- Joins a robot's plastic screen housing to the top of its steel column.
- Datum: the centre of the housing's flat back; y runs up along that back.
- Column: two cheeks of 1.5 mm steel, 161 mm between their inner faces. Their edges run along the housing's back from y = -82 to y = 9.
- Housing: four holes for M4 screws, 112 mm across by 56 mm high, centred at y = -36. The screws are driven from inside the housing. The column side is open only while the column's back cover is off, and nobody should have to hold nuts there.
- Cables pass from column to housing through an opening in the plastic, 84 x 62 mm, also centred at y = -36. They must not chafe.
- Load: the housing with its screen, about 1 kg, and a hand pressing with 100 N.
- Indoors; hidden once built. 400 a year.

The plate closes the gap between the cheeks and gives the housing a flat seat. It is welded to them, so it is the same 1.5 mm steel sheet, DC01, cut flat by laser.

It measures 160.8 x 88 mm. The width leaves 0.1 mm at each side for the seam, and the height uses nearly the whole length of the cheeks' edges for weld.

Four 5.4 mm holes take self-clinching M4 nuts, so nobody has to hold a nut on the column side. They lie in side strips 35 mm wide, 24 mm from the welds.

The cable window is 90 x 70 mm with 10 mm corners. That is 3 mm larger than the plastic's opening at each side and 4 mm above and below, so cables rest on the plastic edge and never on cut steel.

The part in CadQuery (millimetres):

```python
"""Neck plate. The origin is the middle of the housing's front face, 52 mm ahead of the datum on its back; z points out of the screen."""

import cadquery as cq

COLUMN_T = 1.5
SEAM = 0.1  # gap in a welded seam
COLUMN_X = 82
HEAD_D = 52
CLINCH = {4: (5.4, 7.9, 2), 5: (6.4, 8.7, 2), 6: (8.7, 11, 4)}  # hole, body, height

window = (
    cq.Workplane("XY", origin=(0, -36, -HEAD_D))
    .rect(90, 70)
    .extrude(-COLUMN_T)
    .edges("|Z")
    .fillet(10)
)

plate = (
    cq.Workplane("XY", origin=(0, -36, -HEAD_D))
    .rect(2 * (COLUMN_X - COLUMN_T - SEAM), 88)
    .rarray(112, 56, 2, 2)
    .circle(CLINCH[4][0] / 2)
    .extrude(-COLUMN_T)
    .cut(window)
)

result = plate
```
